- This part steadies the upper end of a wafer robot's ball screw, which turns at up to 3000 rpm. A fixed bearing at the foot takes all the thrust.
- Datum: the underside of the frame's top plate, on the screw's axis. The plate has a recess there, 59 × 35 mm with 9 mm corners, 3 mm deep. In the recess's floor are two M4 threads, 44 mm apart and 7 mm deep, and on the axis a round pocket, 28 mm across and 5 mm deeper, which gives the bearing and the screw's end room to rise.
- Bearing: 10 × 26 × 8 mm, held on the screw by a shoulder and a circlip. It reaches from 5 mm below the datum to 3 mm above.
- The bearing must slide along the axis. Over 25 K the 503 mm screw grows 503 × 12e-6 × 25 = 0.15 mm.
- Part and bearing go onto the screw before the top plate. Afterwards they can be reached only from below.
- The lift's screw heads rise to 13 mm below the datum where its buffers touch, and to an estimated 10 mm in a hard stop.
- 300 a year.

The screw needs sideways support here, but must be free to grow. I mill a 58 × 34 mm block from 6061-T6, with a plain 26 mm bore right through, finished to H7. No lip holds the outer ring, and the bore is 0 to 0.03 mm wider than the ring, so it slides.

The block is 9 mm thick: 8 mm for the bearing and 1 mm of spare bore below it. With 3 mm in the recess it hangs 6 mm below the plate, which leaves about 4 mm over the lift's screw heads in a hard stop.

Two M4 screws, 44 mm apart, go in from below, the only side still open once the plate is on. Their heads are sunk 4.5 mm, so nothing stands proud. The 4.5 mm holes and the 0.5 mm gap round the block let it settle on the screw's true axis before it is tightened. The bore keeps 4 mm of wall at its narrowest, and a 0.5 mm chamfer at the top leads the bearing in.

CAD program (CadQuery, mm):

```python
"""Top bearing housing. Its underside lies on z = 0, 6 mm below the brief's datum; z points up along the screw's axis."""

import cadquery as cq

SCREW_BEARING = (10, 26, 8)
TOP_HOUSING = (58, 34, 8)
TOP_HOUSING_T = 9
TOP_HOUSING_PITCH = 44
METRIC = {2: (2.4, 0.4, 3.8, 1.5), 2.5: (2.9, 0.45, 4.5, 2), 3: (3.4, 0.5, 5.5, 2.5), 4: (4.5, 0.7, 7, 3), 5: (5.5, 0.8, 8.5, 4), 6: (6.6, 1, 10, 5), 8: (9, 1.25, 13, 6)}
HEAD_SINK = {2.5: 3, 3: 3.5, 4: 4.5, 5: 5.5, 6: 6.5}  # from a face to the seat of a sunk head

TOP_HOUSING_SCREWS = [(s * TOP_HOUSING_PITCH / 2, 0) for s in (-1, 1)]

width, depth, radius = TOP_HOUSING

housing = (
    cq.Workplane("XY")
    .box(width, depth, TOP_HOUSING_T, centered=(True, True, False))
    .edges("|Z")
    .fillet(radius)
    # the bearing floats here, held on the screw by shoulder and circlip
    .faces(">Z")
    .workplane(origin=(0, 0, TOP_HOUSING_T))
    .cskHole(SCREW_BEARING[1], SCREW_BEARING[1] + 1, 90)
    .faces("<Z")
    .workplane(origin=(0, 0, 0))
    .pushPoints(TOP_HOUSING_SCREWS)
    .cboreHole(METRIC[4][0], METRIC[4][2] + 1, HEAD_SINK[4])
)

result = housing
```
